Please close the service opening under a robot's pedestal. The motor and wiring sit above it, and the inside must stay dry when the cell is washed.

Measured from the pedestal's axis: the opening is 166 mm across, in a recess 194 mm across and 8 mm deep. The recess has six M4 threads on a 181 mm circle, the first at 30°. A foam seal, held at 1 mm by spacer rings on the screws, lies between. A flat floor plate lies against the pedestal's underside, so nothing may stand out of the recess.

The cover also holds the foot of a cable tie, which needs an M4 stud pointing inward at x = 57.5, y = 0. There is no load but the seal's pressure and the cables' pull. Fitters will take it off for repairs. Quantity: 100 a year.

This is a flat disc, so it is laser cut from 304 sheet and deburred. Stainless needs no coating that a fitter's tools could chip.

At 192 mm across it has 1 mm of room all round in the recess. The height decides the thickness: 1 mm of seal, 2 mm of sheet and 2.2 mm for a button head come to 5.2 mm, which leaves 2.8 mm to the floor plate.

Six 4.5 mm holes match the threads. They lie 95 mm apart along the circle, and the spacers let the screws be drawn tight without bowing the sheet between them. From hole to rim there is 3.2 mm of metal.

The tie's stud is pressed into a 4 mm hole from outside and ends flush, so there is no loose screw head below and no second seal to make.

The model, in CadQuery:

```python
"""Bottom cover."""

import cadquery as cq

CLEAR = {3: 3.4, 4: 4.5, 5: 5.5, 6: 6.6, 8: 9, 10: 11}
HATCH_SEAT_D = 194
HATCH_PCD = 181
HATCH_T = 2
TIE_SCREW = 15.5
BASE_TIE_X = 42

cover = (
    cq.Workplane("XY")
    .circle(HATCH_SEAT_D / 2 - 1)
    .polarArray(HATCH_PCD / 2, 30, 360, 6)
    .circle(CLEAR[4] / 2)
    .extrude(HATCH_T)
)

# clinch stud
stud_hole = cq.Workplane("XY").center(BASE_TIE_X + TIE_SCREW, 0).circle(4 / 2).extrude(HATCH_T)

result = cover.cut(stud_hole)
```
